A stop plate hangs 30 mm below a gripper's two-part plastic housing on three posts, which also hold the housing's halves together against up to about 190 N each. Taking the stop plate's top as datum, a post meets an M6 threaded insert there, 9 deep with a head 9.5 across, and above it an 8.4 mm hole that runs through the housing from 30 to 60 mm, where an M5x12 screw with a 1 mm washer closes it. At both ends of the 30 mm gap a soft seal ring, 10.8 inside, 13.8 outside and 3 thick, must be squeezed to 2.4 mm. The screw's preload must not pass through the plastic; the post is jetted with hot water over food, and 450 are needed a year.

Every feature is round about one axis except a small hexagon, so the post is turned from cold-drawn 316 bar, then tumbled and passivated.

Below, an M6 stud 8 long screws into the insert. Tightened to 4 N m, it pulls with about 4 / (0.2 × 0.006) = 3300 N; in the 4.5 mm relief above its thread that makes 210 MPa, and about 290 MPa with the twist. Annealed 316 yields at about 205 MPa and would stretch there, so the bar is ordered cold-drawn, with a yield of at least 450 MPa, about 1.5 times that stress. A 10.8 spigot at each end of the gap bears as a hard stop, and the 14 mm body between them starts 2.4 mm in, which sets the seals' squeeze.

Above, a 7.8 stem runs through the housing and ends flush with it at 60 mm. The screw draws its washer onto that steel end, and the halves are held between washer and spigot. The M5 thread is 14 deep for 11 mm of engagement. At the hexagon 23 mm² of steel remain round it. They carry the screw's preload, at 2 N m about 2 / (0.2 × 0.005) = 2000 N, which gives about 87 MPa of pressure, far under the bar's yield. The 190 N are a tenth of that preload and only ease the pressure.

A 4.2 bore, 42 deep, takes out weight. The top 5 mm carry a 7 mm hexagon, so a nut driver can tighten the stud.

The part in build123d (millimetres):

```python
"""Post. Screwed into the stop plate, at z = 0. Its spigots limit the squeeze of the seals; its stem takes the inner screw and that screw's preload.
Turned from cold-drawn 316 bar with a yield of at least 450 MPa, which the stud's relief needs."""

import math
from collections import namedtuple
from build123d import *

Screw = namedtuple("Screw", "d pitch length across_flats head_h collar_d washer_t")
Insert = namedtuple("Insert", "d pitch length hole head_d head_t")
LEAD = 0.6  # lead-in chamfers
SEAL_GAP = 2.4
INNER_SCREW = Screw(5, 0.8, 12, 8, 5.8, 11, 1)  # 2 N m
STOP_INSERT = Insert(6, 1, 9, 8, 9.5, 1.3)
PLATE_T = 12
INNER_SEAT_H = 18
POST_D, POST_SPAN = 14, 30
POST_SPIGOT_D = 10.8  # inside a seal
POST_STEM_D, POST_STEM_H = 7.8, PLATE_T + INNER_SEAT_H  # up through both halves of the housing to the screw's washer
POST_HEX_AF, POST_HEX_H = 7, 5  # for a nut driver
POST_BORE, POST_BORE_DEPTH, POST_THREAD_L, DRILL_POINT = 4.2, 42, 14, 140  # drilled deep for a light tool
POST_STUD_L, POST_RELIEF_D, POST_RELIEF_W = 8, 4.5, 2  # 4 N m and threadlocker, so that the screw above always undoes first
POST_CHAMFER, POST_EDGE, POST_ROOT_R = 0.3, 0.2, 0.3
DOWN = (Align.CENTER, Align.CENTER, Align.MAX)

top = POST_SPAN + POST_STEM_H
with BuildPart() as post:
    with BuildSketch(Plane.XZ) as profile:
        for d, z0, z1 in ((STOP_INSERT.d, -POST_STUD_L, -POST_RELIEF_W), (POST_RELIEF_D, -POST_RELIEF_W, 0), (POST_SPIGOT_D, 0, POST_SPAN),
                          (POST_D, SEAL_GAP, POST_SPAN - SEAL_GAP), (POST_STEM_D, POST_SPAN, top)):
            with Locations((0, z0)):
                Rectangle(d / 2, z1 - z0, align=Align.MIN)

        def corners(d, *heights):
            return [v for v in profile.vertices() if abs(v.X - d / 2) < 0.01 and any(abs(v.Y - z) < 0.01 for z in heights)]

        fillet(corners(POST_SPIGOT_D, SEAL_GAP, POST_SPAN - SEAL_GAP) + corners(POST_STEM_D, POST_SPAN), POST_ROOT_R)
        chamfer(corners(POST_SPIGOT_D, 0, POST_SPAN) + corners(POST_D, SEAL_GAP, POST_SPAN - SEAL_GAP), POST_EDGE)
        chamfer(corners(POST_STEM_D, top), POST_CHAMFER)
        chamfer(corners(STOP_INSERT.d, -POST_STUD_L), LEAD)
    revolve(axis=Axis.Z)
    with BuildSketch(Plane.XY.offset(top)):
        Circle(POST_D / 2)
        RegularPolygon(POST_HEX_AF / 2, 6, major_radius=False, mode=Mode.SUBTRACT)
    extrude(amount=-POST_HEX_H, mode=Mode.SUBTRACT)
    with Locations((0, 0, top)):
        Cylinder(INNER_SCREW.d / 2, POST_THREAD_L, align=DOWN, mode=Mode.SUBTRACT)
        CounterSinkHole(POST_BORE / 2, INNER_SCREW.d / 2 + POST_EDGE, POST_BORE_DEPTH, counter_sink_angle=90)
    with Locations((0, 0, top - POST_BORE_DEPTH)):
        Cone(0, POST_BORE / 2, POST_BORE / 2 / math.tan(math.radians(DRILL_POINT / 2)), align=DOWN, mode=Mode.SUBTRACT)

result = post.part
```
